The last gear of a tail servo carries the horn and turns the feedback sensor. Heights run from its underside, on its own axis.

It is driven by an 8-tooth pinion of module 0.4, shifted +0.2, on an axis 6.02 mm away, with teeth from -0.3 to 3.15 mm; the reduction is 2.75. The sensor's 1.4 mm shaft enters from below to 2.6 mm, with a flat 0.4 mm from its axis that faces away from the pinion at mid-travel, and must turn without play. Above, a roof at 3.7 mm has a 4.2 mm bore that ends at 5.1 mm. Two stops hang 0.6 mm from the roof between radii 3.05 and 5.25, with their near faces 113° either side of the direction opposite the pinion. Travel is 95° each way. The surrounding room is 9.7 mm across.

The horn has a 3.9 mm, 25-tooth spline and a 1.6 mm screw. Stall torque is 78 mN·m. We build 50,000 a year.

At stall the teeth carry 78 / 4.4 = 17.7 N, so I use 22 teeth with a 3 mm face. Acetal slides well in a plain bore and moulds the wheel, journal, spline and lug in one shot.

A 5.8 mm collar stops 0.05 mm below the roof and takes a pull on the horn. The journal is 4.14 mm, for 0.06 mm of play. The spline starts at 5.5 mm, so the horn seats 0.4 mm clear of the bore's rim. Round the 1.3 mm screw pilot the spline's root sees about 9 MPa in torsion.

The lug is 36° wide: 113° less half of that gives the 95° of travel. It lies over teeth that never reach the pinion.

The D bore has two small ribs that crush against the shaft's flat and take out the play. A ring cored 1.5 mm deep from below evens the wall, and the gates sit in a sunk ring, where their stubs touch nothing.

The model, in build123d:

```python
"""Output gear."""

from collections import namedtuple
from math import acos, cos, degrees, pi, radians, sin, tan
from build123d import *

CAP_H, MIDDLE_H, COVER_H, TOWER_H = 3.8, 11.9, 5.4, 3.5
WALL = 1.1
DRAFT, CAP_DRAFT = 0.5, 2
INSIDE_R = 0.3
LEAD_IN = 0.15
DECK_DROP = 0.5  # the gear deck lies below the upper seam
SEAM_Z = CAP_H + MIDDLE_H
DECK_Z = SEAM_Z - DECK_DROP
SHOULDER_Z = SEAM_Z + COVER_H
TOWER_Z = SHOULDER_Z + TOWER_H
ROOF_Z = TOWER_Z - WALL
LIP_H = 0.3
Teeth = namedtuple("Teeth", "count module shift addendum dedendum")
OUTPUT_WHEEL = Teeth(22, 0.4, -0.2, 0.85, 1.25)
FACE_1, FACE_2, FACE_3, OUTPUT_FACE = 0.8, 0.9, 1.6, 3
PRESSURE_ANGLE = 20
TOOTH_THINNING = 0.01
DECK_GAP, GAP_1, GAP_2, GAP_3, END_PLAY = 0.2, 0.35, 0.45, 0.3, 0.05  # 0.2 stays between two wheels when all end plays go the wrong way
GATE_CIRCLE_R = 2.2
GATE_WELL_DEPTH = 0.25
GEAR_1_Z = DECK_Z + DECK_GAP
GEAR_2_Z = GEAR_1_Z + FACE_1 + GAP_1
GEAR_3_Z = GEAR_2_Z + FACE_2 + GAP_2
OUTPUT_Z = GEAR_3_Z + FACE_3 + GAP_3
SPLINE_D, SPLINE_ROOT_D, SPLINE_TEETH, SPLINE_H, SPLINE_LAND, SPLINE_CHAMFER = 3.9, 3.5, 25, 2.2, 0.12, 0.3
HORN_GAP = 0.4  # the horn seats on the journal's shoulder, this far above the cover's lip
HORN_PILOT_D, HORN_PILOT_DEPTH = 1.3, 4  # for a 1.6 mm horn screw
THRUST_D, CORING_D, CORING_HUB_D, CORING_DEPTH, GATE_RING_D = 5.8, 5.6, 3.2, 1.5, 7
LUG_ANGLE = 36
LUG_R = 4.5
LUG_GAP = 0.1
BEARING_D, JOURNAL_PLAY = 4.2, 0.06
SPLINE_Z = TOWER_Z + LIP_H + HORN_GAP
POT_SHAFT_D, POT_SHAFT_FLAT, POT_KEY_L = 1.4, 0.4, 2.6
KEY_PRESS, CRUSH_D, CRUSH_PITCH, CRUSH = 0.03, 0.4, 0.6, 0.1  # two ribs in the output gear bear on the shaft's flat
ON_BASE = (Align.CENTER, Align.CENTER, Align.MIN)


def level(z):
    return Plane.XY.offset(z)


def drafted(outline, depth, angle=DRAFT, end_r=0):
    """A pocket or rib that narrows upward, its end rounded by end_r."""
    with BuildPart() as prism:
        extrude(outline, amount=depth, taper=angle)
        if end_r:
            fillet(prism.edges().group_by(Axis.Z)[-1], end_r)
    return prism.part


def polar(radius, angle):
    return radius * cos(radians(angle)), radius * sin(radians(angle))


def sector(inner_r, outer_r, start, angle):
    """A part of a ring."""
    with BuildSketch() as part_ring:
        with BuildLine():
            inner = CenterArc((0, 0), inner_r, start, angle)
            outer = CenterArc((0, 0), outer_r, start, angle)
            Line(inner @ 0, outer @ 0)
            Line(inner @ 1, outer @ 1)
        make_face()
    return part_ring.sketch


def tip_radius(teeth):
    return teeth.module * (teeth.count / 2 + teeth.shift + teeth.addendum)


def gear_outline(teeth):
    """Involute teeth with round roots; one tooth points along +x."""
    alpha, pitch = radians(PRESSURE_ANGLE), 360 / teeth.count
    pitch_r = teeth.module * teeth.count / 2
    base_r, tip_r = pitch_r * cos(alpha), tip_radius(teeth)
    root_r = pitch_r + teeth.module * (teeth.shift - teeth.dedendum)
    foot_r = max(base_r, root_r + 0.25 * teeth.module)
    thickness = teeth.module * (pi / 2 + 2 * teeth.shift * tan(alpha)) - TOOTH_THINNING

    def flank(radius, angle, side):
        roll = acos(base_r / radius)
        return polar(radius, angle + side * degrees(thickness / pitch_r / 2 + tan(alpha) - alpha - tan(roll) + roll))

    radii = (foot_r, (foot_r + tip_r) / 2, tip_r)
    with BuildSketch() as outline:
        with BuildLine():
            for angle in (n * pitch for n in range(teeth.count)):
                ThreePointArc([flank(r, angle, -1) for r in radii])
                ThreePointArc(flank(tip_r, angle, -1), polar(tip_r, angle), flank(tip_r, angle, 1))
                ThreePointArc([flank(r, angle, 1) for r in reversed(radii)])
                ThreePointArc(flank(foot_r, angle, 1), polar(root_r, angle + pitch / 2), flank(foot_r, angle + pitch, -1))
        make_face()
    return outline.sketch


def keyed_outline(press=0):
    """The potentiometer's D shaft, or a bore that is tight on it."""
    with BuildSketch() as outline:
        Circle((POT_SHAFT_D - press) / 2)
        with Locations((POT_SHAFT_FLAT, 0)):
            Rectangle(POT_SHAFT_D, POT_SHAFT_D, align=(Align.MIN, Align.CENTER), mode=Mode.SUBTRACT)
    return outline.sketch


shoulder, foot = ROOF_Z - END_PLAY - OUTPUT_Z, SPLINE_Z - OUTPUT_Z
top, pitch = foot + SPLINE_H, 360 / SPLINE_TEETH
land = degrees(SPLINE_LAND / SPLINE_D)
with BuildPart() as gear:
    extrude(Rot(0, 0, 180) * gear_outline(OUTPUT_WHEEL), amount=OUTPUT_FACE)
    Cylinder(THRUST_D / 2, shoulder, align=ON_BASE)
    Cylinder((BEARING_D - JOURNAL_PLAY) / 2, foot, align=ON_BASE)
    # The stop lug runs out from the thrust collar, over teeth that never mesh
    extrude(sector(BEARING_D / 2, LUG_R, -LUG_ANGLE / 2, LUG_ANGLE), amount=ROOF_Z - LUG_GAP - OUTPUT_Z, dir=(0, 0, 1))
    # Spline, chamfered for the horn
    tooth = ((SPLINE_D, -land), (SPLINE_D, land), (SPLINE_ROOT_D, pitch / 2))
    with BuildSketch(level(foot)):
        Polygon([polar(d / 2, n * pitch + angle) for n in range(SPLINE_TEETH) for d, angle in tooth], align=None)
    extrude(amount=SPLINE_H)
    with BuildSketch(Plane.XZ):
        Polygon((SPLINE_D / 2 - SPLINE_CHAMFER, top), (SPLINE_D / 2 + SPLINE_CHAMFER, top), (SPLINE_D / 2 + SPLINE_CHAMFER, top - 2 * SPLINE_CHAMFER), align=None)
    revolve(axis=Axis.Z, mode=Mode.SUBTRACT)
    with Locations((0, 0, top)):
        CounterSinkHole(HORN_PILOT_D / 2, HORN_PILOT_D / 2 + LEAD_IN, HORN_PILOT_DEPTH)
    # Cored from below, with a sunk ring for its gates; the potentiometer's shaft bottoms in the D bore
    with BuildSketch(mode=Mode.PRIVATE) as coring:
        Circle(CORING_D / 2)
        Circle(CORING_HUB_D / 2, mode=Mode.SUBTRACT)
    add(drafted(coring.sketch, CORING_DEPTH, CAP_DRAFT, INSIDE_R), mode=Mode.SUBTRACT)
    with BuildSketch():
        Circle(GATE_RING_D / 2)
        Circle(GATE_CIRCLE_R, mode=Mode.SUBTRACT)
    extrude(amount=GATE_WELL_DEPTH, mode=Mode.SUBTRACT)
    with BuildSketch():
        add(keyed_outline(KEY_PRESS))
        with Locations((POT_SHAFT_FLAT - CRUSH + CRUSH_D / 2, 0)), GridLocations(0, CRUSH_PITCH, 1, 2):
            Circle(CRUSH_D / 2, mode=Mode.SUBTRACT)
    extrude(amount=POT_KEY_L, mode=Mode.SUBTRACT)
    Cone(POT_SHAFT_D / 2 + LEAD_IN, POT_SHAFT_FLAT - LEAD_IN, POT_SHAFT_D / 2 - POT_SHAFT_FLAT + 2 * LEAD_IN, align=ON_BASE, mode=Mode.SUBTRACT)

result = gear.part
```
